- Top plate of a robot's drum base; carries a 17 kg tower. Wiped daily; 100 a year.
- Datum: centre; x across, y rearward, mm. Top face 388 above the floor.
- Below: columns, M5 at (±176, ±110); strips, M3 at (±70, −226), (±86, 209); computer, M3 at (±86, −29/94); cable mounts, M3 at (0, −88), (±127, 179), (±238, 0).
- Tower posts: M8 from below, radius 190, at 45° to the front; 335 N each, up or down.
- Skin: inside radius 248.5. A 1.9 mm front strip rises past the edge; its outer face is flat over x ±20 at y = −247.7, then runs back to (±36.5, −245.7).
- Six 24 mm keys: x 0/±28, y −226/−197; their board's standoffs at (±46, −226/−188).
- Lidar plate: M3 at radius 67.5, ±22.5° and ±67.5° from front, and (±64, 53); lead at (0, 30).
- Connector 66 × 24 at y = 151.5, M4 at x ±38; duct, M4 at (±50, 150/175). The connector carries 230 V, so the plate is earthed through the columns.

The tower's posts are the real load. Each stands only 48 mm from a column, so 335 N makes 16 N m. Over a 100 mm width of 4.76 mm plate that is about 43 MPa, low for aluminium 6061, and no ribs are needed.

The same thickness takes M3 and M4 threads, and it lets the M5 heads over the columns sink flush, 2.9 mm deep. The strips, the computer and the cable mounts are also held by countersunk screws, so a cloth wipes over a flat face. The post holes are plain, since those screws come from underneath.

The disc is 0.3 mm smaller in radius than the skin, which then rests on its edge when pushed. At the front a shallow notch follows the strip with 0.4 mm of play.

The key holes are 24.4 mm, which leaves webs of at least 3.6 mm between neighbours. Laser cutting makes all the openings in one step; tapping, countersinking and black powder coat follow. The threads are masked from the powder, and so is the underside where it is screwed down on the columns: bare metal there bonds the plate to earth.

The model, in FreeCAD:

```python
"""Deck. The origin is the centre of its underside; z points up."""

import math
import FreeCAD as App
import Part
from FreeCAD import Vector

SKIN_T = 1.52
BRACKET_T = 1.9
DECK_T = 4.76
CLEAR = {2: 2.4, 3: 3.4, 4: 4.5, 5: 5.5, 6: 6.6, 8: 9, 10: 11}
STANDOFF_D = 4.2
SIDES = (1, -1)  # left, right
BASE_R = 250
SHELL_IN = BASE_R - SKIN_T
DECK_R = SHELL_IN - 0.3
FRONT_STRIP = dict(half=20, wing=38.5, top=(70, 226))
REAR_STRIP = dict(top=(86, 209))
KEY_D = 24
KEY_PITCH = 28
KEY_ROWS = (-226, -197)
KEYS = [(k * KEY_PITCH, y) for y in KEY_ROWS for k in (-1, 0, 1)]
POST_R = 190
POST_BEARINGS = (45, 135, 225, 315)
LIDAR_PLATE_R = 73
LIDAR_PLATE_BACK = 62
LIDAR_LEAD = (0, 30)
LIDAR_LEAD_D = 16
LIDAR_SCREW_R, LIDAR_SCREW_BEARINGS = 67.5, (-67.5, -22.5, 22.5, 67.5)
DUCT_FRONT = 137
DUCT_MID = 162.5
DUCT_SCREW = (50, 13)
DOCK = (66, 24)
DOCK_Y = 151.5
DOCK_SCREW_X = 38
COMPUTER_SCREWS = [(x, y) for x in (-86, 86) for y in (-29, 94)]
TIE_MOUNTS = [(0, -88), (-127, 179), (127, 179), (-238, 0), (238, 0)]
UPRIGHT_X = 176
UPRIGHT_Y = 110
UPRIGHTS = [(sx * UPRIGHT_X, sy * UPRIGHT_Y) for sx in SIDES for sy in SIDES]
BOARDS = {  # middle and mounting holes
    "Key board": dict(y=-202, holes=[(x, y) for x in (-46, 46) for y in (-24, 14)]),
}


def polar(r, bearing):
    return Vector(r * math.sin(math.radians(bearing)), -r * math.cos(math.radians(bearing)), 0)


def holes(places, d):
    """Drills right through at each place."""
    return [Part.makeCylinder(d / 2, DECK_T + 2, Vector(p[0], p[1], -1)) for p in places]


def countersinks(places, d):
    """For ISO 10642 heads."""
    r = 1.12 * d
    return [Part.makeCone(0, r, r, Vector(p[0], p[1], DECK_T - r)) for p in places]


LIDAR_SCREWS = [polar(LIDAR_SCREW_R, b) for b in LIDAR_SCREW_BEARINGS] + [Vector(s * (LIDAR_PLATE_R - 9), LIDAR_PLATE_BACK - 9, 0) for s in SIDES]
DUCT_SCREWS = [(sx * DUCT_SCREW[0], DUCT_MID + sy * (DUCT_MID - DUCT_FRONT - DUCT_SCREW[1])) for sx in SIDES for sy in SIDES]
STRIPS = ((FRONT_STRIP, -1), (REAR_STRIP, 1))
STRIP_TOP_SCREWS = [(s * strip["top"][0], end * strip["top"][1]) for strip, end in STRIPS for s in SIDES]
DOCK_SCREWS = [(s * DOCK_SCREW_X, DOCK_Y) for s in SIDES]


def board_holes(name):
    return [(x, BOARDS[name]["y"] + y) for x, y in BOARDS[name]["holes"]]


def strip_corner(x):
    return Vector(x, -math.sqrt(SHELL_IN**2 - x**2), 0)


def dock_way():
    """The cut-out for either half of the tower's connector."""
    length, width = DOCK[0] + 0.8, DOCK[1] + 0.8
    box = Part.makeBox(length, width, DECK_T + 2, Vector(-length / 2, DOCK_Y - width / 2, -1))
    return box.makeFillet(3, [e for e in box.Edges if e.BoundBox.ZLength > DECK_T])


deck = Part.makeCylinder(DECK_R, DECK_T)

half, wing = (strip_corner(FRONT_STRIP[k]) + Vector(0, BRACKET_T + 0.4, 0) for k in ("half", "wing"))  # the front strip passes its rim
outline = [(-wing.x, -BASE_R), (wing.x, -BASE_R), (wing.x, wing.y), (half.x, half.y), (-half.x, half.y), (-wing.x, wing.y)]
notch = Part.Face(Part.makePolygon([Vector(x, y, -1) for x, y in outline + outline[:1]]))
deck = deck.cut(notch.extrude(Vector(0, 0, DECK_T + 2)))
deck = deck.cut(dock_way())

small_screws = STRIP_TOP_SCREWS + COMPUTER_SCREWS + TIE_MOUNTS
deck = deck.cut(
    holes([LIDAR_LEAD], LIDAR_LEAD_D)
    + holes(KEYS, KEY_D + 0.4)
    + holes([polar(POST_R, b) for b in POST_BEARINGS], CLEAR[8])
    + holes(board_holes("Key board"), STANDOFF_D)
    + holes(LIDAR_SCREWS, 3)
    + holes(DUCT_SCREWS + DOCK_SCREWS, 4)
    + holes(UPRIGHTS, CLEAR[5])
    + holes(small_screws, CLEAR[3])
)
deck = deck.cut(countersinks(UPRIGHTS, 5) + countersinks(small_screws, 3))

result = deck.removeSplitter()
Part.show(result)
```
